A fast-moving carriage drags its cables in a chain. This bracket holds the chain's junction box behind the carriage, above the fixed beam.

Datum: the front top edge of the carriage plate, midway between two M6 threads. x runs along the travel, y back over the beam, z up. The plate is 15 mm thick; its threads are at x = ±10, y = 7.5. The box bolts to a seat facing -x at x = 27, by two M4 screws at y = 120, z = 95 and 151.

The chain's lower run lies 4 mm below z = 0 behind the plate, so nothing may hang down. A second carriage's bracket comes close behind: stay within y = 155.

Box, chain end and cables weigh about 0.8 kg, and the carriage accelerates at 22 m/s² along x. An emergency stop brakes it from 2.5 m/s in 0.06 s, at about 42 m/s². Keep it light. 200 a year.

The load is 0.8 × 22 = 18 N, and 0.8 × 42 = 34 N in an emergency stop, sideways, 123 mm up and over 100 mm behind the screws. So the bracket is mainly twisted.

One bend in 3 mm DC01 makes it: a 50 mm wide foot on the carriage's edge, and a wall whose inner face is the box's seat at x = 27. Both run 150 mm back. Where the foot leaves the plate the section is about 86 mm of 3 mm sheet, and the stop's 34 × 0.123 = 4.2 N m of twist gives 16 MPa, which DC01 bears easily.

The wall is cut away in front. It starts 25 mm high and slopes up to a 60 mm wide post behind the box, so there is metal only along the load's path. The foot stays flat underneath and clears the chain below.

Two 6.6 mm holes take the carriage screws. Two 5.4 mm holes take M4 clinch nuts, so the box is changed from one side. The bracket is laser-cut, bent and powder coated.

CAD program (FreeCAD, mm):

```python
"""Right cable bracket. Carries the junction box over the beam."""

import FreeCAD as App
import Part
from FreeCAD import Vector

BRACKET = 3
PLATE = 15
BEAM_Z = 1000
BEAM_FACE = 105
GUIDE_H = 40
HEAD_FACE = BEAM_FACE + GUIDE_H + PLATE
HEAD_TOP = 132
LOOP_Z = 1255
BOX_Y = 40
BOX_HOLES = 56
BRACKET_OUT = 30
CLINCH_HOLE = {4: 5.4, 5: 6.4}


def spot(axis, u, v, w):
    return Vector(*{"X": (w, u, v), "Y": (u, w, v), "Z": (u, v, w)}[axis])


def grid(du, dv, u=0, v=0):
    """The corners of a du x dv rectangle about (u, v); a pair if one size is 0."""
    return sorted({(u + i * du / 2, v + j * dv / 2) for i in (-1, 1) for j in (-1, 1)})


def holes(axis, spots, d, a, b):
    return [Part.makeCylinder(d / 2, b - a, spot(axis, u, v, a), spot(axis, 0, 0, 1)) for u, v in spots]


def prism(axis, corners, a, b):
    """An outline of corners (u, v) or (u, v, radius)."""
    points = [spot(axis, c[0], c[1], a) for c in corners]
    face = Part.Face(Part.makePolygon(points + points[:1]))
    solid = face.extrude(spot(axis, 0, 0, b - a))
    for corner in corners:
        if len(corner) > 2:
            middle = spot(axis, corner[0], corner[1], (a + b) / 2)
            edges = [e for e in solid.Edges if e.CenterOfMass.distanceToPoint(middle) < 0.01]
            solid = solid.makeFillet(corner[2], edges)
    return solid


high, reach, box = LOOP_Z - BEAM_Z - HEAD_TOP, HEAD_FACE - 10, HEAD_FACE - BOX_Y
inside = BRACKET_OUT - BRACKET

# Bent sheet with an inner radius of its own thickness
part = prism("Y", [
    (-20, 0),
    (BRACKET_OUT, 0, 2 * BRACKET),
    (BRACKET_OUT, high + 38),
    (inside, high + 38),
    (inside, BRACKET, BRACKET),
    (-20, BRACKET),
], 0, reach)

cuts = [prism("X", [(0, 25), (box - 30, high - 30, 10), (box - 30, high + 40), (0, high + 40)], 0, BRACKET_OUT)]
cuts += holes("Z", grid(20, 0, 0, PLATE / 2), 6.6, 0, BRACKET)
cuts += holes("X", grid(0, BOX_HOLES, box, high), CLINCH_HOLE[4], 0, BRACKET_OUT)

result = part.cut(cuts).removeSplitter()
Part.show(result)
```
